This part is the journal on which an underwater brush head tilts by 15° each way, and it also sets the friction of that tilt. An M10 x 20 bolt with a 16 mm hexagon head clamps it against a threaded boss, whose face is the datum; 10 mm of the bolt must be left for the boss. Outward from the datum come a plastic bush, 16.1 mm in the bore and 5.76 mm long, and its cheek, together 6.26 mm thick, and then a disc spring of 31.5 x 16.3 x 1.25 mm. The spring must stand 1.85 mm high, where it gives 930 N. Across the axis the pivot takes about 750 N. Twenty a year, for sea water.

The bolt has to be fully tight, yet the spring behind it must keep an exact height. A shouldered sleeve separates the two: the bolt clamps the sleeve to the boss, and the sleeve's length alone sets the spring.

The journal is 15.97 mm across and 6.26 + 1.85 = 8.11 mm long. A 24 mm head, 1.89 mm thick, overlaps the spring's 16.3 mm bore and presses on its inner rim. That makes 10 mm in total, half the bolt, as the boss needs. The 10.5 mm bore clears the thread.

On the bush's 5.76 mm length, 750 N give 750 / (16 x 5.76) = 8 MPa, which is modest for a plastic bush that only rocks. The sleeve is turned from 316 bar and passivated.

CAD program (CadQuery, mm):

```python
"""Pivot sleeve. The bolt clamps it to the boss; its length sets the disc spring.

z = 0 is the head's face on the spring. z runs inward from there, and the end that meets the boss is at z = PIVOT_L.
"""

import cadquery as cq

PLATE_T = 4.76
FIT = 0.03
PIVOT_D = 16
PIVOT_FLANGE_T = 1.5
PIVOT_GRIP = 10
PIVOT_SPRING_H = 1.85  # 930 N a side: 7 N m of friction from the two pivots, which the brush's bristles overcome; with the brush off, the head stands on its hub, and that takes 4.9
PIVOT_L = PIVOT_FLANGE_T + PLATE_T + PIVOT_SPRING_H

result = (
    cq.Workplane("XY", origin=(0, 0, PIVOT_L - PIVOT_GRIP))
    .circle(24 / 2)
    .extrude(PIVOT_GRIP - PIVOT_L)
    .faces("<Z")
    .edges()
    .chamfer(0.4)
    .faces(">Z")
    .workplane()
    .circle((PIVOT_D - FIT) / 2)
    .extrude(PIVOT_L)
    .faces(">Z")
    .edges()
    .chamfer(0.3)
    .faces(">Z")
    .workplane()
    .hole(10.5)
    .edges("%CIRCLE")
    .edges(cq.selectors.RadiusNthSelector(0))
    .chamfer(0.3)
)
```
